- Carries a conveyor's idler beside its side plate, and can be moved to tension the belt.
- Datum: the side plate's outer face on the axle's axis; outward is positive.
- Side plate: 10 mm thick, with a horizontal slot 12.2 mm wide that allows 13 mm of movement.
- Tensioning: an M4 screw lies in the plate's mid-thickness, at -5 mm, and pulls the axle along the slot.
- Behind the plate: a 2 mm washer with a 10.5 mm bore, and room for a nut.
- Bearings: two, 12 mm bore, with outer faces at 3 and 35 mm. Their outer rings must not rub on anything fixed.
- Outward room ends at 45 mm.
- Belt load: 530 N at 19 mm, along the slot.
- Two per conveyor, 120 each year, used in dusty indoor air.

The axle is held at one end only, so bending decides the material: steel C45, turned, with its bearing seat ground to 12.01 mm. At the bearing shoulder the belt makes 530 N x 16 mm = 8,480 N mm, or 50 MPa in a 12 mm shaft.

A 20 mm flange bears on the plate. A 16 mm step beyond it touches only the inner ring and sets the first bearing at 3 mm. A circlip groove at 35 mm holds the second.

The 12 mm spigot slides in the slot and is 9.5 mm long, 0.5 mm less than the plate, so the M10 nut clamps the plate and not the spigot. An M4 cross thread at -5 mm takes the tensioning screw.

The flange bears only beside the slot, so it would tilt about a line 7.9 mm from the axis. To prevent that, the nut must hold 530 x (19 + 5) / 7.9 = 1,610 N, as the tensioning screw takes the belt's pull 5 mm behind the plate's face. In the 8 mm thread relief that is 32 MPa.

CAD program (OpenSCAD, mm):

```openscad
// Idler axle. Drawn along the cheek's slot by a screw, then clamped by an M10 nut

$fn = 96;
eps = 0.01;

DECK_BEARING = [12, 28, 8];  // 6001-2RS
K5 = 0.01;
BELT_X = 130;
PULLEY_W = 32;
PULLEY_X = BELT_X - PULLEY_W / 2;
CHEEK_X = 101;
CHEEK_T = 10;

CIRCLIP_GROOVE = 11.5;  // groove diameter on a 12 mm shaft

AXLE_SEAT = PULLEY_X - CHEEK_X - CHEEK_T;
AXLE_TIP = AXLE_SEAT + PULLEY_W + 3.5;
AXLE_STUD = -CHEEK_T - 12;
AXLE_RELIEF = [8, 3];  // diameter, length

// (diameter, z) corners, from the tip down
AXLE_JOURNAL = [
    [DECK_BEARING[0] - 1, AXLE_TIP],
    [DECK_BEARING[0] + K5, AXLE_TIP - 0.8],
    [DECK_BEARING[0] + K5, AXLE_SEAT],
    [16, AXLE_SEAT],
    [16, AXLE_SEAT - 1],
    [20, AXLE_SEAT - 1]
];
AXLE_SPIGOT = [
    [20, 0],
    [DECK_BEARING[0], 0],
    [DECK_BEARING[0], 0.5 - CHEEK_T],
    [AXLE_RELIEF[0], 0.5 - CHEEK_T],
    [AXLE_RELIEF[0], 0.5 - CHEEK_T - AXLE_RELIEF[1]],
    [10, 0.5 - CHEEK_T - AXLE_RELIEF[1]],
    [10, AXLE_STUD + 1],
    [8, AXLE_STUD]
];

// Revolves (diameter, z) corners about z.
module turned(profile) {
    rotate_extrude()
        polygon([
            [0, profile[0][1]],
            for (p = profile) [p[0] / 2, p[1]],
            [0, profile[len(profile) - 1][1]]
        ]);
}

// DIN 471, 1.1 wide from z up.
module circlip_groove(d, groove, z) {
    translate([0, 0, z])
        difference() {
            cylinder(r = d, h = 1.1);
            translate([0, 0, -eps])
                cylinder(d = groove, h = 1.1 + 2 * eps);
        }
}

module axle() {
    difference() {
        turned(concat(AXLE_JOURNAL, AXLE_SPIGOT));
        circlip_groove(DECK_BEARING[0], CIRCLIP_GROOVE, AXLE_SEAT + PULLEY_W);
        translate([-DECK_BEARING[0], 0, -CHEEK_T / 2])
            rotate([0, 90, 0])
                cylinder(d = 4, h = 2 * DECK_BEARING[0]);
    }
}

axle();
```
